At the far end of a linear drive's body, one piece has to support the ball screw's tail and stop a runaway slide. Measured from the screw axis, with z toward the carriage, the body's end face has M4 threads at y ±35, z 6 and −24, and 6 mm pins at y ±33, z −9; a bearing of 26 × 8 mm on the screw starts at the end face and must stay free to move lengthwise, and a buffer with an M6 stud at z 32.5 pushes outward with up to 1,500 N. The ball nut's four screws, at y and z ±13.4, are tightened with a 4 mm key through this piece, on the bench, before the wall described below is there; the carriage passes over it at z 41, the machine's face lies at z −35, and a wall stands 15 mm beyond the end face. Yearly number: 900.

The buffer's blow and the wall 15 mm away shape this block. It is 14 mm thick, milled from steel C45, which expands like the bearing and so keeps its sliding fit, and blackened.

- **Outline:** 80 mm wide at the screws, sloping in to 20 mm at the top, where only the buffer needs support. It stays 1 mm clear of carriage and machine face.
- **Bearing seat:** 26 mm, 8.5 mm deep, against a lip with a 22.5 mm bore. The spare 0.5 mm lets the screw grow; 490 mm of steel gains 0.11 mm in 20 K.
- **Screws:** four M4 with sunk heads, because the wall leaves 1 mm. Two pins set the block's place, so the blow pulls straight on the screws.
- **Strength:** at the upper screws about 42 mm of width is left. 1,500 × 26.5 / (42 × 14² / 6) = 29 MPa.
- **Key holes:** four of 6.6 mm.

Seat and pin holes are cut in one set-up.

The part in build123d (millimetres):

```python
"""Tail block."""

import math
from functools import cache
from itertools import product as combinations_of
from types import SimpleNamespace
from build123d import *

UP = (0, 0, 1)
LEFT = (-1, 0, 0)
RIGHT = (1, 0, 0)
BACK = (0, 1, 0)


class Sizes(SimpleNamespace):
    """A named set of sizes."""

    __hash__ = object.__hash__


def both(size, middle=0):
    return [middle - size, middle + size]


def row(count, pitch, middle=0):
    return [middle + (k - (count - 1) / 2) * pitch for k in range(count)]


def grid(*axes):
    """Every point with one coordinate from each number or list."""
    return list(combinations_of(*(a if isinstance(a, (list, tuple)) else [a] for a in axes)))


CLEAR = {3: 3.4, 4: 4.5, 5: 5.5, 6: 6.6, 8: 9}
COUNTERBORE = {3: (6, 3.3), 4: (7.5, 4.4), 5: (9.5, 5.3), 6: (11, 6.5), 8: (14, 8.5)}
DOWEL_FREE = 6.02
LEAD_IN = 0.5
LONG = Sizes(
    name="", travel=400, overrun=5, lead=20, span=(-250, 305), half=40, trough=21, bottom=-35, floor=-25, seat=17, shoulder=2.5,
    mounts=grid([-170, -40, 140, 280], both(15)), mount_size=6, mount_pins=grid([-140, 255], 15), end_holes=grid(both(35), [6, -24]), end_pins=grid(both(33), -9),
    rail_at=29, rail=(15, 12.5), rail_span=(-246, 304), rail_holes=row(9, 60, 29), rail_size=4, rail_sink=5.3,
    block=(56.8, 34, 24), block_gap=4.5, block_holes=(26, 26), block_tap=6, block_sink=4.4, blocks_at=[0, 60],
    screw_d=15, journal=12, drive_end=(10, -227), bearing=(12, 28, 8), tail_bearing=(10, 26, 8), head=(-202, -180), tail=(305, 319), lock_nut=(21, 8),
    head_top=19, head_bore=24, retainer=37, retainer_holes=grid(both(13), both(13)),
    nut_d=28, nut_start=35, flange=(48, 40, 10), flange_circle=38, flange_angle=45, flange_size=5,
    housing=(50, 75), housing_low=-21, shoulder_at=19, neck=10, neck_r=5.5, neck_holes=grid([56, 69], both(5)), block_top=40,
    bumper=(14, 25, 6), bumper_at=32.5, tail_bumper_at=32.5, plate_half=47, ear=(52, 63), ear_top=65, flag_at=60)
SHORT = Sizes(
    name="Z ", travel=100, overrun=3, lead=10, span=(-64, 138), half=31, trough=16, bottom=-29, floor=-21, seat=16, shoulder=2,
    mounts=grid([-50, 20, 90], both(11)), mount_size=4, mount_pins=grid([-30, 115], 11), end_holes=grid(both(23.5), [-2, -20]), end_pins=grid(both(23.5), -11),
    rail_at=23, rail=(12, 8), rail_span=(-62, 134), rail_holes=row(8, 25, 36), rail_size=3, rail_sink=4.5,
    block=(34.7, 27, 13), block_gap=3, block_holes=(15, 20), block_tap=3.5, block_sink=3, blocks_at=[12, 62],
    screw_d=12, journal=8, drive_end=(6, -108), bearing=(8, 22, 7), tail_bearing=(6, 19, 6), head=(-82, -64), tail=(138, 150), lock_nut=(16, 6.5),
    head_top=28, head_bore=18.5, retainer=31, retainer_holes=grid(both(11), both(11)),
    nut_d=24, nut_start=-6, flange=(40, 30, 8), flange_circle=32, flange_angle=30, flange_size=4,
    housing=(-6, 24), housing_low=-19, shoulder_at=17.5, neck=8, neck_r=4.5, neck_holes=grid([1, 9], 0), block_top=39,
    bumper=(10, 5, 4), bumper_at=22, tail_bumper_at=33, plate_half=37, ear=(48.5, 59.5), ear_top=49, flag_at=43)
BLOCKS_MID = sum(LONG.blocks_at) / 2
X_CARRIAGE = Sizes(m=LONG, piece="Carriage", plate=(-44, 88), t=9, wings=[(-44, 44)], prong=0, screws_at=both(30), pins_at=0, screw="Cap screw M4x10")
Y_CARRIAGE = Sizes(m=LONG, piece="Table carriage", plate=(-45, 105), t=7, wings=[(-45, 45), (75, 105)], prong=0, screws_at=both(60, BLOCKS_MID), pins_at=BLOCKS_MID,
                   screw="Cap screw M4x8")
Z_CARRIAGE = Sizes(m=SHORT, piece="Z carriage", plate=(-5, 80), t=8, wings=[(-5, 30)], prong=37, screws_at=both(21, -14), pins_at=22, screw="Cap screw M3x8")
PROUD = 0.5  # for the clamped bearings at the screw's other end; this part doesn't use it
KEY_WAY = 6.6
FLAG_L = 24
SENSOR_DROP = 57
HOME_STEP = 28
LIMIT_PAST = 1.5
for m in (LONG, SHORT):
    m.top = m.seat + m.block[2]  # the blocks' mounting face
    m.bearings_at = m.head[0] - PROUD
    m.flag_z = m.top + Y_CARRIAGE.t / 2
    m.sensor_z = m.flag_z - SENSOR_DROP
    limits = both(m.travel / 2 + LIMIT_PAST + FLAG_L / 2, m.flag_at)
    m.sensors_at = [limits[0], limits[0] + HOME_STEP, limits[1]]
    m.ear_at = sum(m.ear) / 2
    m.block_screws = [(x + a, y + b) for x, y in grid(m.blocks_at, both(m.rail_at)) for a, b in grid(both(m.block_holes[0] / 2), both(m.block_holes[1] / 2))]
    m.flange_holes = grid(both(m.flange_circle / 2 * math.sin(math.radians(m.flange_angle))), both(m.flange_circle / 2 * math.cos(math.radians(m.flange_angle))))
for c in (X_CARRIAGE, Y_CARRIAGE, Z_CARRIAGE):
    c.screws, c.pins = grid(c.screws_at, both(c.m.ear_at)), grid(c.pins_at, both(c.m.ear_at))
ADD, CUT = Mode.ADD, Mode.SUBTRACT
YZ = Plane.YZ
XZ = Plane.XZ


def spot(point, out=UP):
    """A place on a face, with z pointing out of it."""
    return Location(Plane(Vector(point), BACK if abs(Vector(out).X) > 0.9 else RIGHT, out))


def at_x(x, points):
    return [(x, y, z) for y, z in points]


def pull(sketch, plane, span, mode=ADD):
    """Extrudes a sketch between two coordinates of the axis that stands on its plane."""
    way = Vector(BACK) if plane == XZ else plane.z_dir
    extrude(Pos(way * min(span)) * (plane * sketch), amount=abs(span[1] - span[0]), dir=way, mode=mode)


def prism(plane, corners, span, mode=ADD):
    """An extruded outline; a corner's third number is its radius."""
    with BuildSketch() as s:
        with BuildLine():
            Polyline([c[:2] for c in corners], close=True)
        make_face()
        for x, y, radius in (c for c in corners if len(c) == 3):
            fillet(s.vertices().sort_by_distance((x, y, 0))[0], radius)
    pull(s.sketch, plane, span, mode)


def rod(plane, middles, diameter, span, mode=ADD):
    with BuildSketch() as s, Locations(*middles):
        Circle(diameter / 2)
    pull(s.sketch, plane, span, mode)


def turned(profile, points=((0, 0, 0),), out=UP, mode=ADD):
    """Revolves a profile of (diameter, height) about the axis through each point."""
    with BuildPart(mode=Mode.PRIVATE) as shape:
        with BuildSketch(XZ):
            with BuildLine():
                Polyline([(d / 2, z) for d, z in profile], close=True)
            make_face()
        revolve(axis=Axis.Z)
    with Locations(*(spot(p, out) for p in points)):
        add(shape.part, mode=mode)


def counterbored(points, out, size, through, sink=None):
    wide, deep = COUNTERBORE[size][0], sink or COUNTERBORE[size][1]
    turned([(0, 0), (wide, 0), (wide, -deep), (CLEAR[size], -deep), (CLEAR[size], -through), (0, -through)], points, out, CUT)


def seat(point, out, diameter, depth):
    """A bore with a lead-in."""
    turned([(0, 0), (diameter + 2 * LEAD_IN, 0), (diameter, -LEAD_IN), (diameter, -depth), (0, -depth)], [point], out, CUT)


def mirrored(half):
    """A symmetric outline from its right half."""
    return half + [(-c[0], *c[1:]) for c in reversed(half)]


@cache
def make_tail_block(m):
    """Pinned to the body's end, so that the buffer's blow pulls straight on its four screws.

    x runs outward along the screw from mid travel; the body's end face is at x = 305.
    """
    with BuildPart() as p:
        prism(YZ, mirrored([(m.half, m.bottom + 1, 2), (m.half, m.seat, 3), (m.neck, m.block_top, 3)]), m.tail)
        rod(YZ, [(0, 0)], m.tail_bearing[1] - 3.5, m.tail, CUT)
        seat((m.tail[0], 0, 0), LEFT, m.tail_bearing[1], m.tail_bearing[2] + 0.5)  # the bearing floats
        rod(YZ, [(0, m.tail_bumper_at)], m.bumper[2], m.tail, CUT)
        rod(YZ, m.end_pins, DOWEL_FREE, m.tail, CUT)
        rod(YZ, m.flange_holes, KEY_WAY, m.tail, CUT)
        counterbored(at_x(m.tail[1], m.end_holes), RIGHT, 4, m.tail[1] - m.tail[0])
    return p.part


result = make_tail_block(LONG)
```
